A toy robot's head turns on this post, driven 15.4° each way by a 3.4 mm ball that starts 24.6 mm to the left of the neck axis and swings 6.8 mm fore and aft. Heights from the ball's centre are: torso top with a 12.2 mm hole, 23 to 24.6 mm; head floor, closed from front and rear round a square hole 11.8 mm across flats with its corners fore, aft and sideways, 26.4 to 29.8; and in the torso, stop shelves at 16.9 to 18.9, 6.25 mm either side of the axis and from 8.6 mm behind it, between a ledge at 16.3 and ribs at 18.8. The left arm's rocker swings past the ball, 27.6 mm to the left of the axis. Nine 0.8 mm leads, plug already on, pass up the neck, a child may twist the head with 0.3 N·m, which the shelves must take past the driven swing, and 200,000 are made a year.

The leads come with their plug on, so they can't be threaded. The 12 mm post therefore has a 6.4 mm channel open along its right side, and the leads are laid in. An open section is weak in twist, but 300 N·mm on a 2.8 mm wall gives only about 5 MPa. Black acetal carries that easily and turns well in the torso's hole.

Two flanges grip the head's floor, with a square between them that keys it; the lower one also rests on the torso.

A third flange sits between ledge and ribs, which limits nodding. Its tail reaches back 14.5 mm, with sides slanted to lie flat on the shelves at 16°. They take a twist past the driven swing, at about 28 N; within it the fork takes 12 N.

The arm to the left ends in a fork with a 3.6 mm gap. It is 27 mm long, because the ball moves out to 25.5 mm at the ends of its swing. It should be no longer: its corners swing out to 27.3 mm, 0.3 mm short of the rocker.

The part in FreeCAD (millimetres):

```python
"""Neck post."""

import math
import FreeCAD as App
import Part
from FreeCAD import Vector

BORE_DRAFT = 0.6  # degrees, on the fork's arm
PLAY = 0.2  # running fits between mouldings, on the diameter; all are greased
FORK_Z = 115
NECK_D, NECK_BORE, NECK_FLANGE, NECK_KEY = 12, 6.4, 20, 8.3
FORK_LENGTH, FORK_BALL = 27, 3.4
SADDLE_Z, CHIN_Z, HEAD_FLOOR_Z = 139.6, 141.4, 144.8
LOW_FLANGE = (131.3, 133.7)
NECK_STOP = 16
TAIL_R = 14.5
STOP_X = 6.2
LEVER_X = 24.6


def prism(points, start, end):
    """An outline in x and y, drawn out from start to end."""
    spots = [Vector(x, y, start) for x, y in points]
    return Part.Face(Part.makePolygon(spots + spots[:1])).extrude(Vector(0, 0, end - start))


def turned(points):
    """A solid of revolution from a closed outline of (radius, place along the axis)."""
    # the seam lies at -x, where the post is open
    spots = [Vector(-r, 0, z) for r, z in points]
    return Part.Face(Part.makePolygon(spots + spots[:1])).revolve(Vector(0, 0, 0), Vector(0, 0, 1), 360)


NECK_DIAMOND = [(NECK_KEY, 0), (0, NECK_KEY), (-NECK_KEY, 0), (0, -NECK_KEY)]


def make_neck_post():
    """About the fork's height. It is open along one side, so that the head's wires are laid in with their plug on."""
    r, rim, foot, stop = NECK_D / 2, NECK_FLANGE / 2, 1.9, math.radians(NECK_STOP)
    levels = [(*LOW_FLANGE, TAIL_R), (SADDLE_Z + 0.05, CHIN_Z, rim), (HEAD_FLOOR_Z + 0.05, HEAD_FLOOR_Z + 1.8, rim)]
    profile = [(0, -foot - 0.3), (r, -foot - 0.1)]
    for low, high, reach in levels:
        lean = 0.035 * (reach - r)
        profile += [
            (r - 0.2 * (low > CHIN_Z), low - FORK_Z),
            (reach, low - FORK_Z + lean),
            (reach, high - FORK_Z - lean),
            (r - 0.2 * (high >= CHIN_Z), high - FORK_Z),
        ]
    post = turned([*profile, (0, profile[-1][1] + 0.2)])

    # all of the lowest flange but its ring and its tail
    start, end = LOW_FLANGE[0] - FORK_Z - 1, LOW_FLANGE[1] - FORK_Z + 1
    waste = turned([(rim, start), (TAIL_R + 1, start), (TAIL_R + 1, end), (rim, end)])
    tail = [(-STOP_X / math.cos(stop), 0), (STOP_X / math.cos(stop), 0), (0, STOP_X / math.sin(stop))]
    waste = waste.cut(prism(tail, start - 1, end + 1))
    post = post.cut(waste)

    diamond = prism(NECK_DIAMOND, CHIN_Z - FORK_Z - 0.5, HEAD_FLOOR_Z - FORK_Z + 0.5)

    # the arm is drawn along y, then turned to +x
    half = 4.2
    d = (FORK_LENGTH - 1) * math.tan(math.radians(BORE_DRAFT))
    arm = Part.makeWedge(-half, 1, -foot, -foot + d, -half + d,
                         half, FORK_LENGTH, foot, foot - d, half - d)
    arm.rotate(Vector(0, 0, 0), Vector(0, 0, 1), -90)
    post = post.fuse(diamond).fuse(arm).removeSplitter()

    gap = FORK_BALL / 2 + PLAY / 2
    post = post.cut(prism([(LEVER_X - 3, -gap), (30, -gap - 0.09), (30, gap + 0.09), (LEVER_X - 3, gap)], -5, 5))
    post = post.cut(turned([(0, -5), (NECK_BORE / 2, -5), (NECK_BORE / 2, 40), (0, 40)]))
    post = post.cut(prism([(0, -NECK_BORE / 2), (0, NECK_BORE / 2), (-12, NECK_BORE / 2 + 0.2), (-12, -NECK_BORE / 2 - 0.2)], -5, 40))
    return max(post.removeSplitter().Solids, key=lambda s: s.Volume)


result = make_neck_post()
Part.show(result)
```
